We need the top platform of a classroom robot car. It covers a controller and carries whatever pupils place on it, up to 0.5 kg. Take the car's middle as origin, x rearward.

It rests on six M3 posts at (±98, ±50.5) and (0, ±56), screwed from above. A battery box, 41 mm along x and 90 mm across, stands on it centred at x 104. Its two M3 screws come down at (93, 25) and (115, −25), with nuts below. Two 1.5 mm supply leads pass down through the platform near (50, −23). The wheels turn 20 mm below it and need no openings.

Owners will also bolt on sensors and modules with M3 and M4 screws. Keep within 280 × 190 mm. Pupils handle the edges. The yearly need is 4,000, and a press tool of this size is out of the question.

Everything here sits on one plane, so a flat sheet will do: 1.5 mm aluminium 5052-H32, cut by laser with no tool to pay for, then deburred along the edges that pupils touch and round the window where the supply leads could chafe.

The widest span between neighbouring posts is 112 mm, across the middle. A strip 100 mm wide there bends 0.075 mm under 5 N. Even if the holes doubled that, nobody would notice.

The outline is 254 mm long. It is 100 mm wide along the waist and about 148 mm at the ends, which carry the four outer posts. Tabs 36 mm wide reach out to the middle posts. The curved ends act as bumpers, the rear one only in a square hit: the battery box's corners stand about 3 mm past its edge and strike first in a slanting one.

One battery screw uses an 8 × 4 mm slot and the other a long 3.6 mm slot, so neither needs exact placing. The leads drop through a 20 × 10 mm window. Rows of 3.2 and 4.5 mm holes, slots and a 19 mm hole at the front are left for the owner. The 4.5 mm holes give M4 screws 0.5 mm of play; at 4 mm they would have none. A like 19 mm hole at the rear lies under the battery box.

CAD program (CadQuery, mm):

```python
"""Upper deck."""

from math import sqrt
import cadquery as cq

SIDES = (-1, 1)
LENGTH = 254
SHEET = 1.5
M3_CLEAR = 3.2
M4_CLEAR = 4.5
WAIST_Y, TIP_X, TIP_Y, TAB_Y = 50, 93, 75, 74
BUMPER_R, BUMPER_Y = 160, 44
UPPER_TAB_W, UPPER_TAB_R, UPPER_TIP_R = 36, 2, 1.5
NOTCH_X, NOTCH_L, NOTCH_DEPTH = 37.5, 13, 1
SENSOR_X, SENSOR_D = 97.5, 19
SLOT_W, LONG_SLOT_X, LONG_SLOT_L = 3.6, 115, 66
SLANT_SLOT_AT, SLANT_SLOT_L, SLANT_SLOT_ANGLE = (106.5, 51), 30, 60
WINDOW_X, WINDOW_Y, WINDOW, WINDOW_STEP = 57.5, 24, (20, 10), (6.5, 4)
KEY_SLOT_AT, KEY_SLOT = (37, 28), (12, 3)
TAB_SLOT_Y, TAB_SLOT = 48, (15, 4.5)
SWITCH_SLOT_AT, SWITCH_SLOT = (-17.5, 14), (8.5, 4.5)
VENT_X, VENT_YS, VENT = 93, (17, 25, 33), (8, 4)


def left_and_right(*points):
    return [(x, side * y) for x, y in points for side in SIDES]


def front_and_rear(*points):
    return [(end * x, y) for x, y in points for end in SIDES]


def four_times(*points):
    return left_and_right(*front_and_rear(*points))


POSTS = four_times((98, 50.5)) + left_and_right((0, 56))
MODULE_HOLES = front_and_rear((81.5, 17.5), (81.5, -20.5), (43.5, 17.5), (43.5, -20.5))
BOARD_POSTS = [(x, y) for x in (-31, 26) for y in (-9.5, 13.5)]
SMALL_HOLES = [
    *POSTS,
    *BOARD_POSTS,
    *MODULE_HOLES,
    *four_times((123.5, 7), (115.5, 47.5), (108.5, 59), (7, 69.5), (84, 43.5)),
    *front_and_rear((24, -14.5)),
    *left_and_right((-84.5, 5), (20, 23.5)),
    (-31, 18.5),
]
LARGE_HOLES = [*front_and_rear((26, 0), (WINDOW_X, 0)), (3.5, 0), *left_and_right((-106.5, 32), (-26, 32))]
SMALL_EDGE_HOLES = front_and_rear((24, 43))
LARGE_EDGE_HOLES = left_and_right((-53.5, 43), (-35.5, 43))
UPPER_HOLES = four_times((45, 39), (29, 39)) + left_and_right((12.5, 44.5))


def on_bumper(y):
    return (LENGTH / 2 - BUMPER_R + sqrt(BUMPER_R**2 - y**2), y)


def deck_plate(tip_r, tab_w, tab_r):
    """Outline and openings, before upper_plate adds the vents, the edge notches and more holes."""
    waist = cq.Workplane("XY").box(2 * TIP_X + 2, 2 * WAIST_Y, SHEET, centered=(True, True, False))
    tabs = (
        cq.Workplane("XY")
        .box(tab_w, 2 * TAB_Y, SHEET, centered=(True, True, False))
        .edges("|Z")
        .fillet(tab_r)
    )
    plate = (
        cq.Workplane("XY")
        .moveTo(*on_bumper(0))
        .threePointArc(on_bumper(BUMPER_Y / 2), on_bumper(BUMPER_Y))
        .tangentArcPoint((TIP_X, TIP_Y), relative=False)
        .lineTo(TIP_X, 0)
        .close()
        .extrude(SHEET)
        .edges("|Z")
        .edges(">Y")
        .fillet(tip_r)
        .mirror("XZ", union=True)
        .mirror("YZ", union=True)
        .union(waist)
        .union(tabs)
    )

    plate = (
        plate.pushPoints(front_and_rear((SENSOR_X, 0)))
        .circle(SENSOR_D / 2)
        .cutThruAll()
        .pushPoints(front_and_rear((LONG_SLOT_X, 0)))
        .slot2D(LONG_SLOT_L, SLOT_W, 90)
        .cutThruAll()
    )
    for x, y in four_times(SLANT_SLOT_AT):
        angle = SLANT_SLOT_ANGLE * (-1 if x * y > 0 else 1)
        plate = plate.pushPoints([(x, y)]).slot2D(SLANT_SLOT_L + SLOT_W, SLOT_W, angle).cutThruAll()
    for at, size in (
        (four_times((WINDOW_X, WINDOW_Y)), WINDOW),
        (four_times((WINDOW_X, WINDOW_Y - WINDOW[1] / 2)), (WINDOW_STEP[0], 2 * WINDOW_STEP[1])),
        (four_times(KEY_SLOT_AT), KEY_SLOT),
        (left_and_right((0, TAB_SLOT_Y)), TAB_SLOT),
        ([SWITCH_SLOT_AT], SWITCH_SLOT),
    ):
        plate = plate.pushPoints(at).rect(*size).cutThruAll()
    return (
        plate.pushPoints(SMALL_HOLES)
        .circle(M3_CLEAR / 2)
        .cutThruAll()
        .pushPoints(LARGE_HOLES)
        .circle(M4_CLEAR / 2)
        .cutThruAll()
    )


def upper_plate():
    return (
        deck_plate(UPPER_TIP_R, UPPER_TAB_W, UPPER_TAB_R)
        .pushPoints(four_times(*((VENT_X, y) for y in VENT_YS)))
        .rect(*VENT)
        .cutThruAll()
        .pushPoints(four_times((NOTCH_X, WAIST_Y)))
        .rect(NOTCH_L, 2 * NOTCH_DEPTH)
        .cutThruAll()
        .pushPoints(UPPER_HOLES + SMALL_EDGE_HOLES)
        .circle(M3_CLEAR / 2)
        .cutThruAll()
        .pushPoints(LARGE_EDGE_HOLES)
        .circle(M4_CLEAR / 2)
        .cutThruAll()
    )


result = upper_plate()
```
